At the elbow of a long robot arm, where every kilogram loads the shoulder, this part holds a 12.5 kg servo motor 37 mm off the casting so that its shaft reaches the reducer at the right depth. The casting offers a flat face with a 120 H7 bore, chamfered for an O-ring, and four M8 threads 16 deep on a 145 mm circle; the motor has a 130 mm square flange with a 110 h7 pilot 5 high and four 9 mm holes on the same circle. The joint reacts 35 N m at peak, the shaft must stay within 0.045 mm of the reducer's axis, the space inside is full of grease and needs its M10 x 1 filling point here, and 300 are required each year.

Weight at the elbow counts and the torque is small, so I mill the part from a 6061-T6 block and leave it bare.

It is 130 mm square, to match the motor's flange, and 37 thick. The motor's own four M8 screws pass right through 9 mm holes into the casting, so the spacer needs no screws of its own.

Alignment comes from two diameters. A spigot 6 mm long is made 120 n6, 0.023 to 0.045 over size, so in the casting it is between 0.012 loose and 0.045 tight; the 110 bore is made H7 and takes the motor's pilot. Both are cut in one set-up, so no second clamping adds its error. At worst the shaft stands off by 0.006 at the spigot and 0.035 at the pilot, 0.041 in all. But the reducer has play too: its 186 h7 body can stand off by 0.046 in the casting's H7 bore, which makes 0.087, so the fits alone miss the 0.045, and no closer fit on this part would cure that. The reducer's screws must therefore stay loose until the motor is on. A dial gauge on the motor's shaft is then turned round the reducer's output boss, and the reducer is shifted until the gauge varies by less than 0.09 in a turn, twice the 0.045, and screwed down. Its play then no longer adds to the 0.041, which leaves 0.004 for everything else.

On the casting's side an O-ring lies in the chamfer round the spigot. The motor's face is flat, so the groove for the second ring is cut here, 1.5 deep and between 116 and 122 mm across, inside the screw holes. The M10 x 1 filling hole enters one flat side at mid thickness, where the wall to the bore is 10 mm.

The part in build123d (millimetres):

```python
"""J3 motor spacer. The motor's face lies on z = 0 and the casting's on z = -37; the spigot points to -z."""

import math
from typing import NamedTuple
from build123d import *

STOCK = 3  # machining stock on the castings
TIGHT = 0.02  # the spigot is drawn so much over 120; it is made n6, for the casting's H7 bore
CUT = Mode.SUBTRACT
PX = Vector(1, 0, 0)
PZ = Vector(0, 0, 1)
METRIC = {3: (0.5, 5.5, 2.5, 3.4, 6.5), 4: (0.7, 7, 3, 4.5, 8), 5: (0.8, 8.5, 4, 5.5, 10), 6: (1, 10, 5, 6.6, 11),
          8: (1.25, 13, 6, 9, 15), 10: (1.5, 16, 8, 11, 18), 12: (1.75, 18, 10, 13.5, 20), 16: (2, 24, 14, 17.5, 26)}
DRILL_POINT = 118


class Holes(NamedTuple):
    """Like holes from their mouths along way. kind: tap, clear (for that screw), ream or drill."""
    name: str
    spots: list
    way: Vector
    kind: str
    size: float
    depth: float
    through: bool = False
    sink: float = 0  # depth of a counterbore
    fine: float = 0  # pitch of a fine thread
    passage: float = 0  # depth to which the tap drill goes on

    @property
    def counterbore(self):
        """For a screw's head, or for a dowel's collar."""
        return self.size + DOWEL_SINK[0] if self.kind == "ream" else METRIC[self.size][4]

    @property
    def pitch(self):
        return self.fine or METRIC[self.size][0]

    @property
    def drill(self):
        if self.kind == "tap":
            return round((self.size - self.pitch + 0.01) * 20) / 20 if self.size < 13 else self.size - self.pitch
        return METRIC[self.size][3] if self.kind == "clear" else self.size - 0.2 * (self.kind == "ream")

    @property
    def drilled(self):
        """Depth of the drill's full diameter."""
        if self.through or self.kind in ("clear", "drill"):
            return self.depth
        return self.passage or self.depth + (3 * self.pitch if self.kind == "tap" else 2)


class Seat(NamedTuple):
    """A machined round: d across from its mouth along way. With no depth it is a face."""
    name: str
    at: Vector
    way: Vector
    d: float
    depth: float
    inner: float  # diameter at which its floor begins
    lead: float = 0  # chamfer at the mouth
    fit: bool = False  # H7
    over: float = STOCK + 1  # metal that may stand above the mouth
    island: bool = False  # what lies within inner stays


class Servo(NamedTuple):
    """A servo motor about z: flange face at 0, shaft toward -z, sockets and key toward +x."""
    frame: float
    flat: float
    length: float
    flange: float
    pilot: float
    pilot_high: float
    pcd: float
    bolt: int
    shaft: int
    shaft_long: float
    shoulder: float
    cap: float
    cap_long: float
    power: tuple = ()  # socket: height along the motor, diameter, reach from the axis, plug; none on a motor with flying leads
    signal: tuple = ()


class Reducer(NamedTuple):
    """A reducer about z: the flange seats at 0, and the output is toward +z."""
    flange: float
    flange_z: tuple
    body: float
    body_z: tuple
    output: float
    output_z: float
    bore: float
    case_ring: tuple  # pitch circle, count, thread, first angle
    output_ring: tuple
    dowel: tuple  # radius, diameter
    nose: float = 0  # diameter on the output side of the flange, if it is less than the body's


MEDIUM = Servo(130, 43, 176, 14, 110, 5, 145, 8, 22, 55, 7, 90, 36, (118, 42, 102, "medium"), (194, 32, 68, "encoder"))
SMALL = Servo(80, 25, 122, 10, 70, 3, 90, 6, 19, 35, 6, 64, 26, (100, 22, 52, "small"), (135, 16, 42, "signal"))
R1 = Reducer(360, (0, 24), 304, (-26, 69), 270, 74, 92, (332, 16, 12, 11.25), (224, 12, 16, 15), (112, 12))
R2 = Reducer(295, (0, 24), 250, (-26, 54), 208, 62, 34, (275, 16, 12, 0), (176, 16, 12, 0), (62, 10), 234)
R3 = Reducer(222, (0, 18), 186, (-46, 26), 154, 52, 24, (206, 16, 8, 0), (128, 16, 10, 0), (42, 8))
R4 = Reducer(142, (0, 14), 118, (-15, 24), 64, 38, 47, (132, 12, 6, 15), (50, 8, 6, 22.5), (25, 4))
J4_HOLLOW = 38
DOWEL_SINK = (2.5, 1.5)
RINGS = {"J1": (R1.body, 2), "J1 motor": (124, 2), "J1 carrier": (130, 2), "J2": (R2.body, 2), "J2 adapter": (130, 2), "J2 motor": (124, 2), "J2 hub": (58, 3),
         "J3": (R3.body, 2), "J3 spacer": (120, 1.5), "J3 motor": (118, 2), "J3 hub": (40, 3), "J4": (R4.body, 1.5), "J4 motor": (SMALL.pilot, 1),
         "J4 output": (R4.output, 1.5), "J4 hollow": (J4_HOLLOW, 1.5)}
RING_GROOVE = (3, 1.5)
ELBOW_Y = (-34, 55)
J3_MOTOR_Y = 92


def sin(angle):
    return math.sin(math.radians(angle))


def cos(angle):
    return math.cos(math.radians(angle))


def tan(angle):
    return math.tan(math.radians(angle))


def polar(r, angle, x=0, y=0):
    return x + r * cos(angle), y + r * sin(angle)


def point(plane, x=0, y=0, z=0):
    return plane.from_local_coords((x, y, z))


def circle_of(plane, pcd, count, first=0, z=0):
    return [point(plane, *polar(pcd / 2, first + 360 * k / count), z) for k in range(count)]


def outline(corners, plane=Plane.XY):
    """A face through corners (x, y), or (x, y, radius)."""
    face = Face(Wire.make_polygon([c[:2] for c in corners]))
    for x, y, radius in (c for c in corners if len(c) > 2):
        face = face.fillet_2d(radius, [face.vertices().sort_by_distance((x, y, 0))[0]])
    return plane * face


def spin(profile, plane=Plane.XY, mode=Mode.ADD):
    """Revolves (radius, height) about the plane's normal."""
    revolve(outline(profile, Plane(plane.origin, plane.x_dir, -plane.y_dir)), Axis(plane.origin, plane.z_dir), mode=mode)


def rod(d, z0, z1, plane=Plane.XY, mode=Mode.ADD, bore=0, lead=0):
    """A round from z0 to z1, with its bore and a chamfer at both ends."""
    (z0, z1), r = sorted((z0, z1)), d / 2
    rim = [(r - lead, z0), (r, z0 + lead), (r, z1 - lead), (r - lead, z1)] if lead else [(r, z0), (r, z1)]
    spin([(bore / 2, z0), *rim, (bore / 2, z1)], plane, mode)


def block(x, y, z, mode=Mode.ADD, radius=0):
    """A block between limits, its upright edges rounded."""
    extra = (radius,) if radius else ()
    extrude(outline([(x[i], y[j], *extra) for i, j in ((0, 0), (1, 0), (1, 1), (0, 1))], Plane.XY.offset(z[0])), z[1] - z[0], PZ, mode=mode)


def drill(*patterns):
    for h in patterns:
        r, core, top = h.size / 2 if h.kind in ("tap", "ream") else h.drill / 2, h.drill / 2, -STOCK * bool(h.passage)
        profile = [(0, top), (r, top)]
        if h.sink:
            profile = [(0, 0), (h.counterbore / 2, 0), (h.counterbore / 2, h.sink), (r, h.sink)]
        profile += [(r, h.depth)] + ([(core, h.depth), (core, h.drilled)] if h.drilled > h.depth else [])
        profile += [(0, h.drilled + (0 if h.through else core / tan(DRILL_POINT / 2)))]
        cutter = Solid.revolve(outline(profile, Plane.XZ), 360, Axis.Z)
        add([Plane(p, z_dir=h.way) * cutter for p in h.spots], mode=CUT)


def machine(*seats):
    for s in seats:
        r, inner = s.d / 2, s.inner / 2 if s.island else 0
        mouth = [(r + s.lead, -s.over), (r + s.lead, 0), (r, s.lead)] if s.lead else [(r, -s.over)]
        spin([(inner, -s.over), *mouth, (r, s.depth), (inner, s.depth)], Plane(s.at, z_dir=s.way), CUT)


def seat(name, plane, z, to, d, inner, **more):
    """A seat on the plane's axis from z to another z."""
    return Seat(name, point(plane, z=z), plane.z_dir * math.copysign(1, to - z), d, abs(to - z), inner, **more)


def motor_holes(name, plane, s, kind, z, depth, through=False):
    return Holes(name, circle_of(plane, s.pcd, 4, 45, z), -plane.z_dir, kind, s.bolt, depth, through)


def ring_groove(name, plane):
    bore, cord = RINGS[name]
    return seat("O-ring groove", plane, 0, -RING_GROOVE[1], bore + 2 * cord, bore + 2 * cord - 2 * RING_GROOVE[0], island=True)


def grease_port(name, at, way, passage, size=10, through=False):
    return Holes(name, [Vector(at)], Vector(way), "tap", size, passage if through else size, through, fine=1 if size == 10 else 1.5, passage=passage)


J3_SPACER_D = RINGS["J3 spacer"][0]


def lead_in(d, z, way, size=0.5):
    """The chamfer at the mouth of a bore at z, which runs on toward way."""
    spin([(0, z), (d / 2 + size, z), (d / 2, z + way * size), (0, z + way * size)], mode=CUT)


J3_SPACER_LONG = J3_MOTOR_Y - ELBOW_Y[1]
J3_SPACER_HOLES = motor_holes("motor screws", Plane.XY, MEDIUM, "clear", 0, J3_SPACER_LONG, True)
J3_SPACER_CORNER, J3_SPACER_PILOT = 10, 6
J3_SPACER_PORT = grease_port("J3 grease inlet", (-MEDIUM.frame / 2, 0, -J3_SPACER_LONG / 2), PX, (MEDIUM.frame - MEDIUM.pilot) / 2 + 0.5, through=True)
J3_SPACER_GROOVE = ring_groove("J3 motor", Plane.XY)

half, back = MEDIUM.frame / 2, -J3_SPACER_LONG - J3_SPACER_PILOT
with BuildPart() as spacer:
    block((-half, half), (-half, half), (-J3_SPACER_LONG, 0), radius=J3_SPACER_CORNER)
    rod(J3_SPACER_D + TIGHT, back, -J3_SPACER_LONG / 2, lead=0.6)
    rod(MEDIUM.pilot, back, 0, mode=CUT)
    lead_in(MEDIUM.pilot, 0, -1, 0.8)
    machine(J3_SPACER_GROOVE)
    drill(J3_SPACER_HOLES, J3_SPACER_PORT)

result = spacer.part
```
